Inside the thigh, an ankle drive's 45 mm crank works an equal rocker on the knee axle. Your piece joins the two.

Datum: upper pin, z up, y to the back, x outward from the leg's middle plane. The lower pin is at z = -210.
- Both pins are 14 across and stand inward from a face at x = 18; their heads begin at x = 12.4. Each bush is 5 long with a 1 mm wall.
- A 23 mm sleeve on the knee axle keeps its centre 45 from the lower pin. It swings in front, to within 10 degrees of the pins' line.
- The bridge between the thigh plates stands in front too. At the two ends of that swing its flat back comes to y = 2.7, from z = -39 to -79 at one and from -127 to -167 at the other.
- The shin's cheek, at x = 11, comes alongside the lowest 75 mm.

The drive gives 52 N m at its peak. At 13 degrees from dead centre, where the controller stops, that makes 5.1 kN, push or pull. 60 a year.

A straight bar would run into the knee sleeve, whose edge comes to y = 3.7, and higher up into the thigh bridge. So the link bows back: its front edge lies at y = 4, and its body behind the pins' line.

The bow costs bending. The lower part is 5 thick and 18 deep: 5,100 / 90 = 57 MPa, plus 246 from the 13 mm offset. The slimmest upper section, 9 x 12, reaches about 350 in one corner. A push deepens the bow there by some 2.6 mm, which adds 5,100 x 2.6 / 216 = 61 and makes about 410. That calls for 7075, which yields near 500.

Sideways, a 5 mm plate 18 deep would buckle at 3.0 kN. A 4 mm rib on the inner face, from 16 to 130 below the upper pin, stiffens it and ends before the shin's cheek. I estimate 6.5 kN for the whole, to be tested. Some 2 mm of sideways bow would already bring the 5 mm plate near its yield, so the test must measure that bow at 5.1 kN, on the real pins.

The eyes have 16 mm holes with 3.5 of wall round them. The link is milled from a block, and anodised.

The part in CadQuery (millimetres):

```python
"""Left ankle link. The left one; it is bowed back, to pass the knee axle."""

import math
import cadquery as cq


def sin(degrees):
    return math.sin(math.radians(degrees))


def cos(degrees):
    return math.cos(math.radians(degrees))


THIGH = 330
LEAD_IN = 0.5  # chamfer on a milled seat or spigot
ANKLE_DRIVE = 120  # below the hip pitch axis
LINK_X = (12.5, 17.5)
LINK_RIB = (4, -130, -16)  # against buckling: height, from and to
LINK_PIVOT_D = 14
FAR = 500


def lever(plane, *eyes):
    """The outline that runs anticlockwise round circles (u, v, radius); a negative radius is a hollow."""
    normals = []
    for (u0, v0, r0), (u1, v1, r1) in zip(eyes, eyes[1:] + eyes[:1]):
        normals.append(math.degrees(math.atan2(v1 - v0, u1 - u0) - math.acos((r0 - r1) / math.hypot(u1 - u0, v1 - v0))))
    arcs = []
    for (u, v, r), come, go in zip(eyes, normals[-1:] + normals, normals):
        sweep = (go - come) % 360 - 360 * (r < 0)
        arcs.append([(u + r * cos(come + sweep * t), v + r * sin(come + sweep * t)) for t in (0, 0.5, 1)])
    start, middle, end = arcs[0]
    sketch = plane.moveTo(*start).threePointArc(middle, end)
    for start, middle, end in arcs[1:]:
        sketch = sketch.lineTo(*start).threePointArc(middle, end)
    return sketch.close()


length, (rib, low, high) = THIGH - ANKLE_DRIVE, LINK_RIB

link = lever(
    cq.Workplane("YZ", origin=(LINK_X[0] - rib, 0, 0)),
    (0, 0, 11.5),
    (-36, -42, -40),
    (-36, 42 - length, -40),
    (0, -length, 11.5),
    (2, 32 - length, 20),
    (2, low, 20),
    (56, -92, -40),
    (-4, -32, 20),
).extrude(LINK_X[1] - LINK_X[0] + rib)

# the rib stands only between low and high
clearance = cq.Workplane("XY").box(LINK_X[0], 2 * FAR, FAR, centered=(False, True, False))
link = link.cut(clearance.translate((0, 0, high))).cut(clearance.translate((0, 0, low - FAR)))

# holes with a lead-in
bore = LINK_PIVOT_D + 2
link = (
    link.copyWorkplane(cq.Workplane("ZY", origin=(LINK_X[0], 0, 0)))
    .pushPoints([(0, 0), (-length, 0)])
    .cskHole(bore, bore + 2 * LEAD_IN, 90)
)

result = link
```
